At the foot of an electric cylinder, one piece holds the ball screw's fixed bearings and joins the barrel to the belt housing. 300 a year.

Datum: housing top, on the screw axis; x runs along the leg's foot hinge.
- Housing: 54 mm bore; four 6.6 mm holes at (±31.5, ±10), screws from below, reaching 10 mm up.
- Bearings: two, 42 × 13 mm, from 16 to 42 mm up. Below them a 35 × 7 mm shaft seal and a 24 mm locknut, from −2 to 6 mm, tightened with a socket.
- A retainer, 62.9 mm across, clamps the bearings with four M5 screws on a 52 mm circle and centres the barrel.
- Barrel: 75 mm square, four M8 threads on a 56.5 mm square, 24 mm deep. Switch leads leave its +x face at y = ±16.
- Motor plate: 12 mm thick, on the housing top round the block. It slides along y to tighten the belt, guided by the block's ±x faces in a window 75.6 mm wide.
- A belt-tensioning M5 screw enters the +y face 6 mm up.
- Loads: 4.3 kN thrust; 480 N·m bending about y only. In an emergency stop at the top end the barrel pulls up with about 13 kN, most of it balanced by the screw.

The hinge frees the leg in one direction, so bending comes about y alone. That is why the four M6 screws sit wide in x and close in y. Tilting about the block's edge, the outer pair takes 480 N·m at 69 mm, about 3.5 kN each.

I mill the block from 75 mm square 6061 bar, to match the barrel, 50 mm high. Seats for retainer, bearings and seal step down from 63 to 42 to 35 mm, all open upward, so one set-up bores them true to each other. The retainer's recess is 6.8 mm deep. From below, a 42 mm pocket gives the locknut's socket room, and a 3 mm foot of 53.96 mm centres the block in the housing.

The M8 screws for the barrel come from below in counterbores 20 mm deep. That leaves 30 mm under the heads, so M8 × 50 reaches 20 mm into the barrel. Two 12 mm notches, 27 mm deep, let the switches and leads out of the +x face.

CAD program (CadQuery, mm):

```python
"""Bearing block."""

import cadquery as cq

PITCH = {3: 0.5, 4: 0.7, 5: 0.8, 6: 1, 8: 1.25, 10: 1.5}
CLEAR = {4: 4.5, 5: 5.5, 6: 6.6, 8: 9}
LEAD_IN = 0.5  # chamfer of bores and spigots
PILOT_PLAY = 0.04  # comes off a spigot's diameter
BASE_T = 12
HOUSING_Z, HOUSING_H = BASE_T + 27, 38
PULLEY_WAY = 54  # openings that the pulleys pass
PLATE_T = 12
HOUSING_TOP = HOUSING_Z + HOUSING_H
BARREL_W = 75
BARREL_CORNER = 6
BARREL_BORE = 63
BARREL_PORTS = 56.5
SLOT_Y = 16
BARREL_SCREWS = [(sx * BARREL_PORTS / 2, sy * BARREL_PORTS / 2) for sx in (-1, 1) for sy in (-1, 1)]
BLOCK_H, BLOCK_FOOT = 50, 3
BLOCK_POCKET_D, BLOCK_POCKET_Z, BLOCK_LIP_D, BLOCK_SEAL_Z, BLOCK_SEAT_Z = 42, 6, 30, 8, 16
BLOCK_SINK_D, BLOCK_SINK = 14, 20
BLOCK_SCREWS = [(sx * 31.5, sy * 10) for sx in (-1, 1) for sy in (-1, 1)]
BLOCK_TAP, DRAW_TAP = 13, 11
NOTCHES, NOTCH_D, NOTCH_L = [(BARREL_W / 2, s * SLOT_Y) for s in (-1, 1)], 12, 27  # the switches and their leads leave the slots here
THRUST = dict(bore=15, split=27, outside=42, width=13)  # angular contact bearings 7302, back to back
SEAL = dict(bore=22, outside=35, width=7)  # shaft seal DIN 3760 A: it keeps the grease in the bearings and off the belt
RETAINER_NOSE = 2
RETAINER_PCD = 52
RETAINER_GAP = 0.8  # under its flange: the bearing pair may be 0.5 narrow (ISO 492), and the nose still clamps it
RETAINER_TAP = 13
RETAINER_SCREWS = [(RETAINER_PCD / 2 * c, RETAINER_PCD / 2 * s) for c, s in ((1, 0), (0, 1), (-1, 0), (0, -1))]
THRUST_Z = HOUSING_TOP + BLOCK_SEAT_Z
SCREW_Z = THRUST_Z + 2 * THRUST["width"]  # the screw's shoulder
RETAINER_Z = SCREW_Z + RETAINER_NOSE
BLOCK_RECESS_Z = RETAINER_Z - RETAINER_GAP - HOUSING_TOP  # the retainer stands out of this recess and centres the barrel


def level(z, up=True):
    """A workplane at height z that looks up or down."""
    return cq.Workplane(cq.Plane((0, 0, z), (1, 0, 0), (0, 0, 1 if up else -1)))


def drilled(depth, size):
    """How deep the tap drill goes for a thread of that depth."""
    return depth + 3 * PITCH[size]


def tapped_holes(body, plane, points, size, depth):
    """Blind threads at points on the workplane, with the drill's run-on below them."""
    body = body.copyWorkplane(plane).pushPoints(points).hole(size, depth)
    return body.copyWorkplane(plane).pushPoints(points).hole(size - PITCH[size], drilled(depth, size))


block = (
    cq.Workplane("XY")
    .box(BARREL_W, BARREL_W, BLOCK_H, centered=(True, True, False))
    .edges("|Z")
    .fillet(BARREL_CORNER)
    .union(cq.Workplane("XY").circle((PULLEY_WAY - PILOT_PLAY) / 2).extrude(-BLOCK_FOOT))
    .faces("<Z")
    .edges()
    .chamfer(LEAD_IN)
)

seats = ((BARREL_BORE, BLOCK_H, BLOCK_RECESS_Z), (THRUST["outside"], BLOCK_RECESS_Z, BLOCK_SEAT_Z), (SEAL["outside"], BLOCK_SEAT_Z, BLOCK_SEAL_Z))
for d, top, floor in seats:  # for the retainer, the bearings and the seal
    block = (
        block.copyWorkplane(level(top))
        .hole(d, top - floor)
        .edges("%CIRCLE")
        .filter(lambda e: abs(e.radius() - d / 2) < 0.01 and abs(e.Center().z - top) < 0.01)
        .chamfer(LEAD_IN)
    )
block = block.copyWorkplane(level(BLOCK_H)).hole(BLOCK_LIP_D)
# room for the lock nut and its socket
block = block.copyWorkplane(level(-BLOCK_FOOT, up=False)).hole(BLOCK_POCKET_D, BLOCK_FOOT + BLOCK_POCKET_Z)

block = (
    block.copyWorkplane(level(0, up=False))
    .pushPoints(BARREL_SCREWS)
    .cboreHole(CLEAR[8], BLOCK_SINK_D, BLOCK_SINK)
)
block = tapped_holes(block, level(0, up=False), BLOCK_SCREWS, 6, BLOCK_TAP)
block = tapped_holes(block, level(BLOCK_RECESS_Z), RETAINER_SCREWS, 5, RETAINER_TAP)
block = block.copyWorkplane(level(BLOCK_H)).pushPoints(NOTCHES).hole(NOTCH_D, NOTCH_L)
block = tapped_holes(block, cq.Workplane("ZX", origin=(0, BARREL_W / 2, PLATE_T / 2)), [(0, 0)], 5, DRAW_TAP)

result = block
```
